- Runs across a tracked amphibian's hull, through both sides and the buoyancy boxes beside them. It carries an outrigger with a steadying roller at each end.
- Axis 745 above the ground. Hull sides at 270 and box walls at 590 from the centre plane; openings are cut to suit the beam.
- Each outrigger, 60 wide and 80 tall, starts from a 10 mm closing plate just outside the box wall.
- Design load: 9.8 kN upward at a roller 1010 from the centre plane, when two rollers carry half of a 4 t vehicle.
- Room at the fore beam: radiator tank 95 ahead of the axis, engine 110 behind it, fan shroud 75 above it.
- A stop-button cable enters from above, 235 to starboard, through an M16 × 1.5 gland, and runs inside to both ends.
- Two a year.

Closed box section suits this beam: it resists bending and twist, shelters the cable and has flat faces to weld to. I saw it from 120 × 120 × 6 tube in S355.

If the hull side alone held it, the roller's moment would be 9.8 × (1.010 - 0.270) = 7.3 kN m. With its round corners the section modulus is about 94 cm³, so the stress is 77 MPa, and the box wall at 590 relieves it further. Half the depth is 60, which leaves 15 under the fan shroud.

The length is 1190, so each end stands 5 outside the box wall and leaves an edge for the weld. One continuous tube carries the load from side to side without a joint in the hull.

The only machining is one hole through the top wall, 235 from the middle, tapped for the gland. The aft beam has the same hole, which vents it, so both are one part.

CAD program (CadQuery, mm):

```python
"""Cross beam."""

import cadquery as cq

SPONSON_U = 590
BEAM, BEAM_WALL, BEAM_R = 120, 6, 12
BEAM_U = SPONSON_U + 5
LOOM_U = 235
GLAND_D = 16


def box_tube(width, height, wall, corner, length):
    bore = (
        cq.Workplane("XY")
        .rect(width - 2 * wall, height - 2 * wall)
        .extrude(length)
        .edges("|Z")
        .fillet(corner - wall)
    )
    return (
        cq.Workplane("XY")
        .rect(width, height)
        .extrude(length)
        .edges("|Z")
        .fillet(corner)
        .cut(bore)
    )


def make_cross_beam():
    """Drawn along z from its starboard end, with y up. The tapped hole in its top vents it; in the fore beam it takes the gland of the stop buttons' cable."""
    gland = (
        cq.Workplane("XZ", origin=(0, 0, BEAM_U - LOOM_U))
        .circle(GLAND_D / 2)
        .extrude(-BEAM)
    )
    return box_tube(BEAM, BEAM, BEAM_WALL, BEAM_R, 2 * BEAM_U).cut(gland)


result = make_cross_beam()
```
